- Needed: 200,000 a year, for the slow end of a micro servo's gear train. It passes torque from a small pinion to the output wheel.
- Runs on a fixed, hardened 1.0 mm pin, greased, at about 340 rpm. Datum z=0 is the face it rests on; a stop sits at z 4.7, and 0.2 mm of end play is wanted.
- Driver: 10 teeth, module 0.25, 20°, shift +0.5, at 5.75 mm centres, reaching up to z 1.7; reduction 3.6:1; 17 N at the teeth.
- Driven: output wheel of 37 teeth, module 0.25, shift −0.5, tip 9.5 mm, on the driver's axis, z 1.9 to 4.4; reduction 37:9; 53 N at the teeth when stalled.
- Housing: 5.0 mm radius free round the pin up to z 1.6, 1.6 mm above z 1.9.

The ratios set 36 teeth for the wheel and 9 for the pinion. Both use module 0.25, which puts both meshes at 5.75 mm centres. The pinion is shifted by +0.5 against undercut and the wheel by −0.5.

The pinion is the critical spot: 53 N over 2.5 mm of module 0.25 is 85 MPa before tooth form, with only 0.42 mm of metal between tooth root and bore. That calls for hardened steel, here stainless 420. A pinion pressed into a separate wheel would squeeze this thin rim, and a hob has no run-out beside a wheel 3 mm taller. Both rows of teeth are therefore metal injection moulded in one piece with the bore, which is then reamed to 1.04 mm.

The wheel's face is 1.5 mm, which at rest ends 0.4 mm under the output wheel. It is cored from above to a 0.9 mm web. Total length is 4.5 mm, leaving the 0.2 mm of end play.

The part in FreeCAD (millimetres):

```python
"""Third gear."""

import math

import FreeCAD as App
import Part
from FreeCAD import Vector


class Gear:
    def __init__(self, module, teeth, shift, tip_d, length, backlash):
        self.module = module
        self.teeth = teeth
        self.shift = shift
        self.tip_d = tip_d
        self.length = length
        self.backlash = backlash


BREAK = 0.1
PRESSURE_ANGLE, DEDENDUM, ROOT_FILLET, BACKLASH = 20.0, 1.25, 0.3, 0.035  # dedendum and fillet in modules
THIRD_WHEEL = Gear(0.25, 36, -0.5, 9.25, 1.5, BACKLASH)
THIRD_PINION = Gear(0.25, 9, 0.5, 2.96, 4.5, 0)
HUB_D = 3.8
RIM_WALL = 0.6
WEB = 0.6
GEAR_PLAY = 0.04
PIN_D = 1.0
PIN_BORE = PIN_D + GEAR_PLAY
ORIGIN, Z_AXIS = Vector(0, 0, 0), Vector(0, 0, 1)


def root_d(gear):
    return gear.module * (gear.teeth + 2 * gear.shift - 2 * DEDENDUM)


def flank(gear, r, side):
    """The point at radius r on one flank of the tooth gap that lies on +x."""
    alpha, pitch_r = math.radians(PRESSURE_ANGLE), gear.module * gear.teeth / 2
    gap = gear.module * (math.pi / 2 - 2 * gear.shift * math.tan(alpha)) + gear.backlash
    angle = math.acos(min(pitch_r * math.cos(alpha) / r, 1))
    half = gap / 2 / pitch_r + (math.tan(angle) - angle) - (math.tan(alpha) - alpha)
    return Vector(r * math.cos(half), side * r * math.sin(half), 0)


def tooth_gaps(gear):
    """The gaps of an involute gear that has a tooth on +x."""
    root_r, out_r = root_d(gear) / 2, gear.tip_d / 2 + BACKLASH
    start_r = max(root_r + gear.module / 2, gear.module * gear.teeth / 2 * math.cos(math.radians(PRESSURE_ANGLE)))
    radii = (root_r, start_r, (start_r + out_r) / 2, out_r)
    right = [flank(gear, r, -1) for r in radii]
    left = [flank(gear, r, 1) for r in radii]
    outline = [
        Part.LineSegment(right[0], right[1]),
        Part.Arc(right[1], right[2], right[3]),
        Part.Arc(right[3], Vector(out_r, 0, 0), left[3]),
        Part.Arc(left[3], left[2], left[1]),
        Part.LineSegment(left[1], left[0]),
        Part.Arc(left[0], Vector(root_r, 0, 0), right[0]),
    ]
    profile = Part.Face(Part.Wire([curve.toShape() for curve in outline]))
    gap = profile.extrude(Vector(0, 0, gear.length))

    # the two upright edges at the root
    corners = [
        e for e in gap.Edges
        if e.BoundBox.ZLength > gear.length / 2 and e.CenterOfMass.x < (root_r + start_r) / 2
    ]
    gap = gap.makeFillet(ROOT_FILLET * gear.module, corners)
    return [gap.rotated(ORIGIN, Z_AXIS, (i + 0.5) * 360 / gear.teeth) for i in range(gear.teeth)]


def spur_pinion(gear):
    pinion = Part.makeCylinder(gear.tip_d / 2, gear.length)
    top = [e for e in pinion.Edges if e.CenterOfMass.z > gear.length - 1e-4]
    pinion = pinion.makeChamfer(BREAK, top)
    return pinion.cut(tooth_gaps(gear)).removeSplitter()


def spur_wheel(gear, hub_d):
    """A wheel with hub, web and rim, cored from above."""
    wheel = Part.makeCylinder(gear.tip_d / 2, gear.length)
    wheel = wheel.cut(tooth_gaps(gear)).removeSplitter()
    base, depth = Vector(0, 0, WEB * gear.length), (1 - WEB) * gear.length
    core = Part.makeCylinder(root_d(gear) / 2 - RIM_WALL, depth, base)
    core = core.cut(Part.makeCylinder(hub_d / 2, depth, base))
    return wheel.cut(core)


wheel = THIRD_WHEEL
pinion = THIRD_PINION
bore = PIN_BORE
wheel_turn = 180 / THIRD_WHEEL.teeth

gear = spur_wheel(wheel, HUB_D).rotated(ORIGIN, Z_AXIS, wheel_turn)
gear = gear.fuse(spur_pinion(pinion)).removeSplitter()
gear = gear.cut(Part.makeCylinder(bore / 2, pinion.length))
gear = gear.cut(Part.makeCone(bore / 2 + BREAK, bore / 2, BREAK))

result = gear.removeSplitter()
Part.show(result)
```
